Job: hold the front glass of a 10 W halogen lamp tight on its seal, and let a crew change the lamp on site. Distances are along the lamp's axis from the front of the lamp cup, forward positive; mm.

- Cup: M39 x 1 male thread from −6 to 0; a shoulder 42 across at −8.
- Seal: flat silicone ring, 31.5 x 37.7, 2 thick, on the cup's front.
- Glass: disc 37.5 across, 3 thick, on the seal.
- Light leaves through the middle 35 mm of the glass.
- A camera housing's wall stands 21.5 from the lamp's axis.
- Up to 0.7 bar from inside; 3 m of water from outside.
- Heat from the lamp, sewage, knocks.
- Two lamps on each of 40 machines: 80 a year.

A screwed ring does both jobs, since it presses the glass evenly and unscrews. It is turned from 6061-T6 bar, which carries the lamp's heat away and suits 80 a year without tooling.

The outside is 42 mm, flush with the cup. This leaves 0.5 mm to the camera housing and a wall of 1.5 mm over the M39 × 1 thread.

In front of the thread a 37.9 mm seat centres the glass with 0.2 mm of play each side. A lip 1.3 mm thick narrows to 35 mm and holds the glass by 1.25 mm of its rim, without covering the beam. Pressure from inside pushes on it with 0.07 × π × 37.7² / 4 = 78 N.

With the seal squeezed from 2 to 1.7 mm, the ring's rear edge stands 0.2 mm before the cup's shoulder. If someone overtightens it, the ring meets the shoulder at 1.5 mm, before the glass is crushed into the seal. The outer front edge has a 1 mm bevel.

A smooth ring would give a crew nothing to turn it by: it is flush with the cup, and the housing's wall, 0.5 mm away, keeps fingers and a strap from going round it. So two opposite notches, 2 mm wide and 0.7 mm deep, run across its front face for a lens spanner, which reaches them from the front; they leave 0.6 mm of the lip under them.

The part in CadQuery (millimetres):

```python
"""Lamp bezel."""

import cadquery as cq

LAMP_THREAD = 39
LAMP_NOSE = 8
LAMP_RING = 1.7
GLASS_T = 3
NOTCH_WIDE, NOTCH_DEEP = 2, 0.7


def bezel(d):
    """The profile of a ring that screws on a lamp's nose and presses its glass on the red seal."""
    r, lip = LAMP_THREAD / 2, LAMP_RING + GLASS_T
    return [(r, -LAMP_NOSE + 0.2), (d / 2 - 0.4, -LAMP_NOSE + 0.2), (d / 2, -LAMP_NOSE + 0.6), (d / 2, lip + 0.3), (d / 2 - 1, lip + 1.3), (17.5, lip + 1.3), (17.5, lip), (r - 0.55, lip), (r - 0.55, 1.6), (r, 1.6)]


ring = cq.Workplane("XZ").polyline(bezel(42)).close().revolve(360, (0, 0), (0, 1))

# two notches across the front face, for a lens spanner
notches = cq.Workplane("XY", origin=(0, 0, LAMP_RING + GLASS_T + 1.3)).box(50, NOTCH_WIDE, 2 * NOTCH_DEEP)

result = ring.cut(notches)
```
